Background: the first three upper rolls of a roll former are geared to the rolls below, so that both pull the strip's end in at nearly the same speed.

- Mating gear: 36 teeth, module 4, 20 degrees, 40 mm wide.
- Shaft centres: 124 mm on the thinnest strip, 124.5 mm on the thickest. With the rolls opened they part to 129 mm, and the teeth must not lose each other.
- Rolls at the first station: 144 mm below, 103.4 mm above. Surface speeds should agree within 1% there.
- Shaft end: 40 mm in diameter and 39 mm long, with a key 12 mm wide standing 3 mm proud. A washer and end bolt draw the gear against a shoulder.
- Torque up to 75 N m, at 53 rpm.
- Greased, behind a guard.
- 120 a year.

Centres of 124 mm at module 4 call for 62 teeth in all, which leaves 26. The ratio of 36:26 is 1.385, and the rolls need 144/103.4 = 1.393, so the speeds differ by 0.6% at the first station, and by 1.4% at the third.

The teeth overlap by 8 mm at working depth. With the rolls opened by 5 mm, 3 mm remain in mesh. The teeth are thinned for 0.3 mm of backlash at the closed centres.

At 75 N m the tooth force is 75/0.052 = 1.44 kN, only some 26 MPa at the root over a 40 mm face. C45, turned, hobbed and hardened, is ample.

The 40 mm width stands 1 mm past the shaft's end, so the washer clamps the gear and not the shaft. The keyway is 3.3 mm deep, clear of the key, and lies under a tooth gap.

CAD program (build123d, mm):

```python
"""Upper gear."""

import math
from build123d import *

SHAFT_END_D = 40
LEAD_IN = 1
HUB_KEY = (12, 8, 32, 5, 3.3)
KEYWAY_R = 0.5
MODULE = 4
UPPER_TEETH = 26
GEAR_W = 40
BACKLASH = 0.3
UP = (0, 0, 1)
CUT = Mode.SUBTRACT
SIDES = (1, -1)


def outline(points, plane=Plane.XY):
    """A closed sketch; a third number rounds that corner."""
    with BuildSketch(plane) as sketch:
        with BuildLine():
            Polyline(*[p[:2] for p in points], close=True)
        make_face()
        for u, v, radius in (p for p in points if len(p) == 3):
            fillet(sketch.vertices().sort_by_distance((u, v, 0))[0], radius)
    return sketch.sketch


def prism(points, plane, length, mode=Mode.ADD):
    extrude(outline(points, plane), length, dir=plane.z_dir, mode=mode)


def turn(points, mode=Mode.ADD):
    """A body of revolution about z, from diameters and heights."""
    revolve(outline([(d / 2, *rest) for d, *rest in points], Plane.XZ), Axis.Z, mode=mode)


def plain_bore(d, z, lead=LEAD_IN):
    turn([(0, z[0]), (d + 2 * lead, z[0]), (d, z[0] + lead), (d, z[1] - lead), (d + 2 * lead, z[1]), (0, z[1])], CUT)


def keyed_bore(d, key, z):
    plain_bore(d, z)
    half, floor = key[0] / 2, d / 2 + key[4]
    prism([(0, -half), (floor, -half, KEYWAY_R), (floor, half, KEYWAY_R), (0, half)], Plane.XY.offset(z[0]), z[1] - z[0], CUT)


teeth = UPPER_TEETH
first_tooth = 0.5

pitch_r, pressure = MODULE * teeth / 2, math.radians(20)
base, (tip, form, foot, root) = pitch_r * math.cos(pressure), [pitch_r + k * MODULE for k in (1, -0.75, -1, -1.25)]
involute = lambda r: math.tan(math.acos(base / r)) - math.acos(base / r)
half = lambda r: (math.pi * MODULE - BACKLASH) / (4 * pitch_r) + involute(pitch_r) - involute(r)
hob_tip = (math.pi * MODULE + BACKLASH) / 4 - (pitch_r - root) * math.tan(pressure)
hobbed = lambda r: math.pi / teeth - math.acos(root / r) + (math.sqrt(r * r - root * root) - hob_tip) / pitch_r
land = hobbed(root) + 0.15 * MODULE / pitch_r
polar = lambda r, angle: (r * math.cos(angle), r * math.sin(angle))
with BuildPart() as gear:
    with BuildSketch():
        with BuildLine():
            for k in range(teeth):
                middle = (k + first_tooth) * 2 * math.pi / teeth
                for s in SIDES:
                    ThreePointArc(*[polar(r, middle + s * a) for r, a in ((root, land), (root + 0.15, hobbed(root)), (foot, hobbed(foot)))])
                    Line(polar(foot, middle + s * hobbed(foot)), polar(form, middle + s * half(form)))
                    ThreePointArc(*[polar(r, middle + s * half(r)) for r in (form, pitch_r, tip)])
                ThreePointArc(*[polar(tip, middle + s * half(tip)) for s in (-1, 0, 1)])
                ThreePointArc(*[polar(root, middle + a) for a in (land, math.pi / teeth, 2 * math.pi / teeth - land)])
        make_face()
    extrude(amount=GEAR_W, dir=UP)
    keyed_bore(SHAFT_END_D, HUB_KEY, (0, GEAR_W))

result = gear.part
```
